Users must see at a glance which of three positions a machine's key is in: upright, or 45 degrees to either side. Design the marked plate behind the key switch, on a flat upright panel outdoors. From the key's axis: the switch has a 22 mm threaded body and a 29 mm bezel, which clamps whatever lies under it. A socket with a 32 mm bezel is centred 23 mm to the left and 48 mm below. A screw head 12 mm across sits 32 mm right and 46 mm above. There is no load but the clamping and a wipe with a wet cloth. One goes on each machine, 300 a year.

All three marks lie in the upper half, and the socket's bezel comes within 37 mm of the key's axis below. So the plate is a half disc of 48 mm radius above the axis, which also misses the screw head. Below, only a ring of 17 mm radius remains, enough to sit all round under the bezel.

It is laser cut from 1 mm white acrylic, and the same machine engraves the marks, so there is no printing plate to pay for. The marks run from 28 to 42 mm radius, well outside the bezel, and are 0.4 mm wide and 0.3 mm deep, so wiping doesn't remove them. But bare engraving in white acrylic stays white, and can't be read at a glance as the brief asks. So all three marks are filled with black water-based acrylic paint, and the face is wiped clean before the plate is fitted; solvent paint could craze the acrylic. The 22.5 mm hole lets the switch's own bezel hold the plate without glue or screws.

The part in CadQuery (millimetres):

```python
"""Key dial."""

import cadquery as cq

DIAL_T = 1
PANEL_HOLE = 22.5


def ticks(dial, centre, r0, r1, angles):
    """The engraved marks of a dial."""
    for angle in angles:
        mark = (
            cq.Workplane("XY")
            .box(r1 - r0, TICK_W, 2 * TICK_DEPTH)
            .translate(((r0 + r1) / 2, 0, 0))
            .rotate((0, 0, 0), (0, 0, 1), angle)
            .translate((*centre, DIAL_T))
        )
        dial = dial.cut(mark)
    return dial


TICK_W, TICK_DEPTH = 0.4, 0.3
KEY_TICKS = ((0, 0), 28, 42, (45, 90, 135))  # filled with black water-based acrylic paint after engraving

dial = (
    cq.Workplane("XY")
    .moveTo(48, 0)
    .threePointArc((0, 48), (-48, 0))
    .close()
    .extrude(DIAL_T)
    .union(cq.Workplane("XY").circle(17).extrude(DIAL_T))
    .faces(">Z")
    .workplane(origin=(0, 0, DIAL_T))
    .hole(PANEL_HOLE)
)

result = ticks(dial, *KEY_TICKS)
```
